- Lower half of a positioning stage's carriage top; it holds the payload's screws.
- Datum: middle of its underside, x along the travel. The stage's body lies 0.8 mm below.
- Carrier neck below: 7.8 mm wide, 17 long, top at z = 0.3, M2 threads 4 deep at x = ±3.25.
- Top plate: 17 × 18 mm, underside at z = 3.8, with a rib 10.6 wide and 1.4 deep along x. Its four M2 screws, at x = ±2.6, y = ±6.8, reach 3.1 mm in.
- Payload: M2 screws at x = ±6.5, y = ±7.2 pass through the top plate into this part.
- A dust film, 10.4 × 0.1 mm, may run in from the body's top at both ends and pass between this part and the rib.
- A switch flag on a 1.5 mm pin may go on either side.
- Load: 80 N along x at z = 5.8, and 20 N down.
- Make 500 a year.

Film, rib and neck screws all share the middle of this part, so it is a 17 × 18 × 3.8 mm block with a channel along it, milled from 6061-T6 flat bar.

The channel is 10.64 mm wide and 1.7 mm deep, which leaves the film 0.3 mm under the rib. Its ends slope down at 25° to z = 0.6, so the film climbs without a sharp bend. The neck's screws are countersunk in the channel's floor, below the film.

Underneath, a groove 7.84 mm wide and 0.3 mm deep fits over the neck and keeps the base square to it. The push tips the base with 80 × 5.5 = 440 N mm, about 31 N on the harder-loaded neck screw.

The eight M2 holes for plate and payload are tapped right through, outside the channel, for the most thread. A 1.5 mm hole in the middle of each side takes the flag's pin between two threads.

The model, in CadQuery:

```python
"""Carriage base."""

import math
import cadquery as cq

CLEARANCE = {1.6: 1.8, 2: 2.2, 2.5: 2.7, 3: 3.4}
DRILL_POINT = 140
EDGE_BREAK = 0.2
PILOT_PLAY = 0.04
CARRIAGE_LENGTH = 17
CARRIAGE_WIDTH = 18
NECK_WIDTH = 7.8
NECK_SCREW_SPAN = 6.5
BASE_THICKNESS = 3.8
NECK_GROOVE = 0.3
RIB_WIDTH, RIB, STRIP_GAP = 10.6, 1.4, 0.3
STRIP_SLOPE, STRIP_RISE = 25, 1.5
TOP_SCREW_PATTERN = (5.2, 13.6)
PAYLOAD_PATTERN = (13, 14.4)  # M2: the payload's screws go in 5 to 6 from the top of the 2 mm top plate, so 3 to 4 from the top of this part
COUNTERSINK_D = 3.8
FLAG_HOLE_D, FLAG_HOLE_DEPTH = 1.5, 2.5  # for the optional limit switch flag
INDEX_OFFSET, INDEX_DEPTH = 2, 0.2
CHANNEL_WIDTH, CHANNEL_DEPTH = RIB_WIDTH + PILOT_PLAY, RIB + STRIP_GAP
BASE_SLOPE_FOOT = BASE_THICKNESS - CHANNEL_DEPTH - STRIP_RISE
STRIP_GRADE = math.tan(math.radians(STRIP_SLOPE))


def point_height(d):
    return d / 2 / math.tan(math.radians(DRILL_POINT / 2))


def drilled(d, depth):
    """A blind hole that ends in the drill's point."""
    return (
        cq.Workplane("XY")
        .polyline([
            (0, 0),
            (d / 2 + EDGE_BREAK, 0),
            (d / 2, EDGE_BREAK),
            (d / 2, depth),
            (0, depth + point_height(d)),
        ])
        .close()
        .revolve(360, (0, 0), (0, 1))
    )


end, floor = CARRIAGE_LENGTH / 2, BASE_THICKNESS - CHANNEL_DEPTH
crown = end - STRIP_RISE / STRIP_GRADE

groove = cq.Workplane("XY").box(
    CARRIAGE_LENGTH, NECK_WIDTH + PILOT_PLAY, NECK_GROOVE, centered=(True, True, False)
)
channel = (
    cq.Workplane("XZ")
    .polyline([
        (-end, BASE_SLOPE_FOOT),
        (-crown, floor),
        (crown, floor),
        (end, BASE_SLOPE_FOOT),
        (end, BASE_THICKNESS),
        (-end, BASE_THICKNESS),
    ])
    .close()
    .extrude(CHANNEL_WIDTH / 2, both=True)
)
flag_hole = drilled(FLAG_HOLE_D, FLAG_HOLE_DEPTH).translate((0, -CARRIAGE_WIDTH / 2, BASE_THICKNESS / 2))
# index line
index = (
    cq.Workplane("XY")
    .center(INDEX_OFFSET, -CARRIAGE_WIDTH / 2)
    .polygon(4, 2 * INDEX_DEPTH)
    .extrude(BASE_THICKNESS)
)

base = (
    cq.Workplane("XY")
    .box(CARRIAGE_LENGTH, CARRIAGE_WIDTH, BASE_THICKNESS, centered=(True, True, False))
    .cut(groove)
    .cut(channel)
    .copyWorkplane(cq.Workplane("XY", origin=(0, 0, floor)))
    .pushPoints([(-NECK_SCREW_SPAN / 2, 0), (NECK_SCREW_SPAN / 2, 0)])
    .cskHole(CLEARANCE[2], COUNTERSINK_D, 90)
    .copyWorkplane(cq.Workplane("XY", origin=(0, 0, BASE_THICKNESS)))
    .rarray(*TOP_SCREW_PATTERN, 2, 2)
    .hole(2)
    .copyWorkplane(cq.Workplane("XY", origin=(0, 0, BASE_THICKNESS)))
    .rarray(*PAYLOAD_PATTERN, 2, 2)
    .hole(2)
    .cut(flag_hole)
    .cut(flag_hole.mirror("XZ"))
    .cut(index)
)

result = base
```
